One of two hinged jaws that an installer squeezes to press a wire cap home in a network jack. It also holds the cable. Datum: middle of the jack's face, y rearward, z up, mm.

- Hinge: blind 1.72 eyes at y 15, z 8.45, from |x| 6.35 in to 5.2. They are open at the top, z 9.8, until the pins have sunk in; then their lips are staked over the pins. The body ends at y 16.5. A tongue on each of its sides, |x| 6.4 to 7.25, runs from y 12.7 to 15.4 and narrows from z ±5.6 to ±2.9.
- Cap: round crowns of radius 1.5 at |x| 3.6 to 4.9. When shut, their centres lie at y 23.9, z 5.8. Drive them the last 1.9 with 160 N, fingers near y 26.7.
- Lower jaw: meets this one at z 0, but drops to z -3.4 behind y 27.7 and ends at y 28.4. Its horns, |x| 5.35 to 6.45, run to y 32.3 with catches facing down at z -3.9. Lock there; a screwdriver must release it.
- Cable: 6 to 8, on the axis; 50 N pull; folded screen bound by a 2.5 x 1 tie.
- Limits: 16.5 wide, y 40.
- Must conduct. 500,000 a year.

Lever, clamp and screen in one piece point to a zinc die casting with 0.8 mm walls, nickel plated. Its 1.6 mm pivot pins are cast on.

The shoulders that push the crowns are hollow arcs centred 3.8 mm from the pivot, so the fingers need 160 x 3.8 / 11.7 = 52 N before friction, at a nearly steady ratio.

Slits in the rear wall free a leg at each side to spring outward. Its hook overlaps the horn by 0.35 mm on a 35° face, steep enough for a screwdriver to part. The cable pulls 8.45 mm below the pivot and tries to open the jaw: 50 x 8.45 / 14.5 puts 29 N on the two hooks.

The tail is half a tube of 8 mm bore with two ribs, 0.3 mm high, that bite the screen. Slots 2.8 mm long beside them take the tie. Five curved ribs on the roof give grip.

The model, in CadQuery:

```python
"""Upper jaw."""

import cadquery as cq
from math import hypot, radians, tan

DRAFT, JAW_DRAFT = 0.5, 1
SHUT_OFF = 3  # the lean of edges along which the halves of a tool shut on each other
PLAY, GAP = 0.1, 0.15  # a side, between pieces that nest and pieces that pass
EDGE_R, BREAK_R = 0.4, 0.2
WALL = 1.1  # the shoulders' set-back behind the cap and their corner chamfer; the jaw's walls are JAW_T
NOSE_R = 0.6
NOSE_END = 12.7
TONGUE_END, TONGUE_TIP, TONGUE_ROOT, TONGUE_R = 15.4, 2.9, 5.6, 1  # tip and root are half heights
CAP_BACK = 24.1
CROWN_Y = CAP_BACK - BREAK_R
CROWN_Z = 5.8
CROWN_R = 1.5
JAW_W, JAW_H, JAW_T, JAW_GAP, JAW_EDGE_R = 14.8, 10, 0.8, 0.25, 0.3
PIVOT_Y = 15
PIVOT_Z = 8.45
PIVOT_D = 1.6
EYE_X = 5.2
LUG_TOP = 9.8
BODY_END = 16.5
EAR_R, PLATE_Y, PLATE_RAMP = 2.2, BODY_END + 0.1, 17.4
UPPER_END, LOWER_END, JAW_CHAMFER = 30.2, 28.4, 1.4
SEAM_Y, SEAM_STEP, SEAM_R, SEAM_GAP = 27.7, 3.4, 2.9, 0.1
LEG_Y, LEG_Z, LEG_R = LOWER_END + SEAM_GAP, -6.2, 0.9
HORN_X = 6.45
CATCH_Z = 3.9
HOOK = 0.35
HOOK_SLOPE = 35
SLIT_X = 5.8
PAD_Z = 8.3
HOOK_X, HOOK_Z = HORN_X - HOOK, -CATCH_Z - HOOK * tan(radians(HOOK_SLOPE))
SHOULDER_IN, SHOULDER_OUT, CAM_OFFSET = 4.05, 5.2, 3.8
CAM_Z = PIVOT_Z - CAM_OFFSET
CAM_R = hypot(CROWN_Y - PIVOT_Y, CROWN_Z - CAM_Z) + CROWN_R + PLAY / 2
GRIP_FROM_END, GRIP_PITCH, GRIP_N, GRIP_W, GRIP_BOW, GRIP_T, GRIP_H = 9.3, 1.45, 5, 8.6, 1.3, 0.6, 0.2  # repeated under the lower jaw
GROOVE_X, GROOVE_FROM_END, GROOVE_L, GROOVE_W, GROOVE_DEPTH = 6, 5.6, 4.4, 0.6, 0.2
CABLE_R, BITE, BITE_PITCH = 4, 0.3, 1.4
TAIL_END, TAIL_R = 36, 6.9
LEDGE_Y, TIE_Y, TIE_L = 30.9, 33.7, 2.8  # for a tie of 2.5 x 1
SIDES = (-1, 1)


def slope(degrees):
    return tan(radians(degrees))


def span(size, middle=0):
    return middle - size / 2, middle + size / 2


def mirrored(half):
    """A whole front view from its right half."""
    return half + [(-u, *rest) for u, *rest in reversed(half)]


def outline(corners):
    """A sketch through corners (u, v), or (u, v, radius) where they are round."""
    points = [corner[:2] for corner in corners]
    sketch = cq.Sketch().polygon(points + points[:1])
    for u, v, radius in (corner for corner in corners if len(corner) == 3):
        sketch = sketch.vertices(cq.selectors.NearestToPointSelector((u, v, 0))).fillet(radius).reset()
    return sketch


def box(x, y, z):
    """A box between two values on each axis."""
    middle = (sum(x) / 2, sum(y) / 2, sum(z) / 2)
    return cq.Workplane("XY", origin=middle).box(*(abs(b - a) for a, b in (x, y, z)))


def across(corners, x):
    """Extrudes a side view (y, z) between two values of x."""
    return cq.Workplane("YZ", origin=(x[0], 0, 0)).placeSketch(outline(corners)).extrude(x[1] - x[0])


def along(corners, y):
    """Extrudes a front view (x, z) from y[0] to y[1]."""
    return cq.Workplane("XZ", origin=(0, y[0], 0)).placeSketch(outline(corners)).extrude(y[0] - y[1])


def lean(height):
    """What the draft has taken from a jaw's faces at this height over the seam."""
    return height * slope(JAW_DRAFT)


def shoulder_section(side):
    ceiling = JAW_H - JAW_T
    return [(side * x, z) for x, z in ((SHOULDER_IN - lean(ceiling), ceiling), (SHOULDER_IN, 0), (SHOULDER_OUT - lean(ceiling), 0), (SHOULDER_OUT, ceiling))]


def grip_rib(y):
    """A bowed rib with round ends on top of the jaw."""
    bow_r = ((GRIP_W / 2) ** 2 + GRIP_BOW**2) / (2 * GRIP_BOW)
    r = GRIP_T / 2
    du, dv = r * GRIP_W / 2 / bow_r, r * (bow_r - GRIP_BOW) / bow_r
    u, v = GRIP_W / 2, GRIP_BOW
    return (
        cq.Workplane("XY", origin=(0, y, JAW_H))
        .moveTo(-u - du, v - dv)
        .threePointArc((0, -r), (u + du, v - dv))
        .threePointArc((u + dv, v + du), (u - du, v + dv))
        .threePointArc((0, r), (-u + du, v + dv))
        .threePointArc((-u - dv, v + du), (-u - du, v - dv))
        .close()
        .extrude(GRIP_H)
    )


def jaw(end, rear_edge):
    """A channel that opens downward, with ears, pivot pins, shoulders and grip ribs."""
    half, inner, ceiling = JAW_W / 2, JAW_W / 2 - JAW_T, JAW_H - JAW_T
    ear, heel, knee = NOSE_END + JAW_GAP, TONGUE_END + JAW_GAP, JAW_H - JAW_CHAMFER
    side_view = [(heel, 0), (heel, TONGUE_TIP + SEAM_GAP, TONGUE_R), (ear, TONGUE_ROOT + SEAM_GAP, TONGUE_R), (ear, LUG_TOP, EAR_R), (PLATE_Y, LUG_TOP),
                 (PLATE_RAMP, JAW_H), (end - lean(knee) - JAW_CHAMFER, JAW_H, NOSE_R), (end - lean(knee), knee, NOSE_R), *rear_edge]
    root = end - JAW_T / 2
    shell = (
        across(side_view, span(JAW_W + 1))
        .intersect(along(mirrored([(half - lean(z), z) for z in (-JAW_H, 2 * JAW_H)]), (0, TAIL_END)))
        .faces("<X or >X").edges().fillet(JAW_EDGE_R)
    )
    back = end - JAW_T
    hollow = (
        across([(0, 0), (back, 0), (back - lean(knee), knee - EDGE_R), (back - JAW_CHAMFER + EDGE_R, ceiling - PLAY), (PLATE_Y, ceiling), (0, ceiling)], span(JAW_W))
        .intersect(along(mirrored([(inner, 0), (inner - lean(ceiling), ceiling, EDGE_R)]), (0, TAIL_END)))
        .union(along(mirrored([(inner, 0), (inner - lean(JAW_H), JAW_H)]), (0, PLATE_Y)))
    )
    shell = shell.cut(hollow)
    for side in SIDES:
        # Pivot pin
        pin = (
            cq.Workplane("YZ", origin=(side * inner, 0, 0))
            .center(PIVOT_Y, PIVOT_Z)
            .circle(PIVOT_D / 2)
            .extrude(-side * (inner - EYE_X - PLAY))
        )
        # Shoulder that drives the cap home; it stands clear of the cheek
        cam = (
            outline([(CAP_BACK, 0), (root, 0), (root, ceiling - WALL), (root - WALL, ceiling), (CAP_BACK + WALL, ceiling), (CAP_BACK + WALL, CAM_Z)])
            .push([(PIVOT_Y, CAM_Z)])
            .circle(CAM_R, mode="s")
            .reset()
            .vertices("<X")
            .fillet(BREAK_R)
            .reset()
        )
        shoulder = (
            cq.Workplane("YZ")
            .placeSketch(cam)
            .extrude(side * half)
            .intersect(along(shoulder_section(side), (0, TAIL_END)))
        )
        shell = shell.union(pin).union(shoulder)
    for rib in range(GRIP_N):
        shell = shell.union(grip_rib(end - GRIP_FROM_END + rib * GRIP_PITCH))
    for side in SIDES:
        shell = shell.cut(box(span(GROOVE_W, side * GROOVE_X), span(GROOVE_L, end - GROOVE_FROM_END), (JAW_H - GROOVE_DEPTH, JAW_H)))
    return shell


def cradle():
    """Half a tube round the cable, from the upper jaw's rear wall to a flange."""
    tube, root, wall, flange = CABLE_R + JAW_T, UPPER_END - JAW_T / 2, UPPER_END - GAP, TAIL_END - JAW_T
    profile = outline([(0, root), (tube + NOSE_R, root), (tube + NOSE_R, wall), (tube, wall, EDGE_R), (tube, flange - lean(TAIL_R), JAW_EDGE_R),
                       (TAIL_R, flange - lean(tube), BREAK_R), (TAIL_R, TAIL_END - lean(TAIL_R), BREAK_R), (0, TAIL_END)])
    return cq.Workplane("XY").placeSketch(profile).revolve(180, (0, 0), (0, -1))


def cable_bore():
    """Two ribs under the cable tie bite the folded screen."""
    ribs = [(CABLE_R - bite, y + step) for y in span(BITE_PITCH, TIE_Y) for bite, step in ((0, -BITE), (BITE, 0), (0, BITE))]
    profile = [(0, CAP_BACK), (CABLE_R, CAP_BACK), *ribs, (CABLE_R, TAIL_END), (0, TAIL_END)]
    return cq.Workplane("XY").polyline(profile).close().revolve(360, (0, 0), (0, 1))


def leg_inside(z):
    """A point (x, z) on the inner face of a leg, which the die's upper half forms through the slit."""
    return JAW_W / 2 - JAW_T + z * slope(DRAFT), z


def slit_edge(z):
    """A point (x, z) on a slit's other edge."""
    return SLIT_X - z * slope(SHUT_OFF), z


def slit_side_view():
    # The slits and the hooks under them narrow downward
    shut = slope(SHUT_OFF)
    return [(LEG_Y, JAW_H), (LEG_Y, PAD_Z), (LEG_Y + (PAD_Z - LEG_Z) * shut, LEG_Z), (UPPER_END + LEG_Z * shut, LEG_Z), (UPPER_END, 0), (UPPER_END, JAW_H)]


seam, step, inner = SEAM_Y + SEAM_GAP, SEAM_GAP - SEAM_STEP, JAW_W / 2 - JAW_T
leg = [(UPPER_END, 0), (UPPER_END + lean(LEG_Z), LEG_Z, LEG_R), (LEG_Y - lean(LEG_Z), LEG_Z, EDGE_R), (LEG_Y, step), (seam, step), (seam, 0, SEAM_R)]
upper = jaw(UPPER_END, leg)

# Two legs reach down behind the lower jaw, narrowing from the parting line
upper = upper.intersect(along(mirrored([(JAW_W / 2 + z * slope(DRAFT), z) for z in (-JAW_H, 2 * JAW_H)]), (0, TAIL_END)))
foot = inner - LEG_Z * slope(DRAFT), LEG_Z
slits = across(slit_side_view(), span(JAW_W))
upper = upper.cut(along(mirrored([(inner, 0), foot]), (0, UPPER_END)).cut(slits))
for side in SIDES:  # pads carry the shoulders' load past the slits' ends to the cheeks
    upper = upper.union(box((side * (SHOULDER_OUT - PLAY), side * inner), (CAP_BACK + WALL, LEG_Y), (PAD_Z, JAW_H - JAW_T)))

# Slits in the rear wall let the legs spring outward. Their hooks draw under the lower jaw's horns on sloping faces,
# and let go when a screwdriver is twisted between a horn and the ledge
hook_root = leg_inside(-CATCH_Z)[0]
hooks = along(mirrored([slit_edge(0), slit_edge(JAW_H), leg_inside(JAW_H), leg_inside(HOOK_Z + (hook_root - HOOK_X) * slope(HOOK_SLOPE)), (HOOK_X, HOOK_Z),
                        (HOOK_X, HOOK_Z - BREAK_R), foot]), (LEG_Y, UPPER_END))
upper = upper.cut(hooks.intersect(slits))

# Cable tail, on a ledge
upper = (
    upper.union(cradle())
    .union(along(mirrored([(TAIL_R - GAP, 0), (TAIL_R - GAP, JAW_T, BREAK_R)]), (LEDGE_Y, TAIL_END - JAW_T / 2)))
    .cut(cable_bore())
)
for side in SIDES:  # slots for the installer's cable tie
    upper = upper.cut(box((side * (CABLE_R + JAW_T + PLAY), side * (TAIL_R - JAW_T)), span(TIE_L, TIE_Y), (0, JAW_T)))

result = upper
```
